A vision processor in a sealed camera head gives off up to 4 W and has to pass it to a cast metal block above it.

- Processor top: flat, 27 x 27 mm.
- Block: flat, 29 x 29 mm, parallel to the processor and 1.2 mm above it, give or take casting and board tolerances.
- The processor is soldered to its board and must not be pressed hard.
- Camera lenses share the same closed air, so nothing may give off vapour that settles on glass.
- It must stay in place while the block is lowered on by hand.
- Needed: 20,000 a year.

The gap varies from head to head, so the heat path must be soft. I use a sheet of filled rubber gap filler, in a silicone-free grade, because silicone vapour would fog the lenses. It is self-adhesive and stays on the processor while the block comes down.

At 1.5 mm thick it is squeezed to 1.2 mm, a fifth. That keeps contact if the gap is a little wide and presses gently if it is narrow. The pad is 25 mm square, 1 mm inside the processor's edge all round, so it can be stuck on slightly off centre and still lie wholly on the processor.

With a 3 W/(m K) grade, 4 W over 625 mm² and 1.2 mm costs 2.6 K. A plain square with 1 mm corners is cut from sheet on a steel-rule die.

The model, in build123d:

```python
"""Thermal pad. A silicone-free gap filler, so that nothing fogs the lenses."""

import math
from build123d import *

DRAFT = 1
PAD_SIZE = 25
PAD_THICK = 1.5


def lean(height, angle=DRAFT):
    return abs(height) * math.tan(math.radians(angle))


def grown(corners, grow):
    """The corners (u, v, radius) of an outline, moved outward by grow."""
    points = [Vector(c[0], c[1]) for c in corners]
    turn = math.copysign(1, sum(a.cross(b).Z for a, b in zip(points, points[1:] + points[:1])))
    moved = []
    for k, corner in enumerate(corners):
        before, after = (points[k] - points[k - 1]).normalized(), (points[(k + 1) % len(points)] - points[k]).normalized()
        at = points[k] + (before + after).cross(Vector(0, 0, turn)) * (grow / (1 + before.dot(after)))
        moved.append((at.X, at.Y, max(corner[2] + math.copysign(1, before.cross(after).Z * turn) * grow, 0.4) if len(corner) > 2 and corner[2] else 0))
    return moved


def rounded(corners, grow=0.0):
    """A closed outline through corners (u, v, radius), moved outward by grow."""
    corners = grown(corners, grow)
    points, runs = [Vector(u, v) for u, v, _ in corners], []
    for k, (at, (_, _, radius)) in enumerate(zip(points, corners)):
        before, after = (at - points[k - 1]).normalized(), (points[(k + 1) % len(points)] - at).normalized()
        half = math.acos(min(before.dot(after), 1)) / 2
        reach = radius * math.tan(half)
        runs.append([at - before * reach, at + (after - before).normalized() * (radius / math.cos(half) - radius), at + after * reach] if radius else [at])
    edges = []
    for run, following in zip(runs, runs[1:] + runs[:1]):
        edges += [Edge.make_three_point_arc(*run)] if len(run) == 3 else []
        edges.append(Edge.make_line(run[-1], following[0]))
    return Wire(edges)


def oblong(x, y, length, width, radius=0):
    return [(x + u * length / 2, y + v * width / 2, radius) for u, v in ((-1, -1), (1, -1), (1, 1), (-1, 1))]


def prism(corners, z0, z1, grow=0.0, draft=0.0):
    """An outline, grown by so much at z0, that narrows toward z1 by the draft angle."""
    start = rounded(corners, grow).moved(Pos(0, 0, z0))
    if not draft:
        return Solid.extrude(Face(start), (0, 0, z1 - z0))
    return Solid.make_loft([start, rounded(corners, grow - lean(z1 - z0, draft)).moved(Pos(0, 0, z1))], ruled=True)


with BuildPart() as pad:
    add(prism(oblong(0, 0, PAD_SIZE, PAD_SIZE, 1), 0, PAD_THICK))

result = pad.part
```
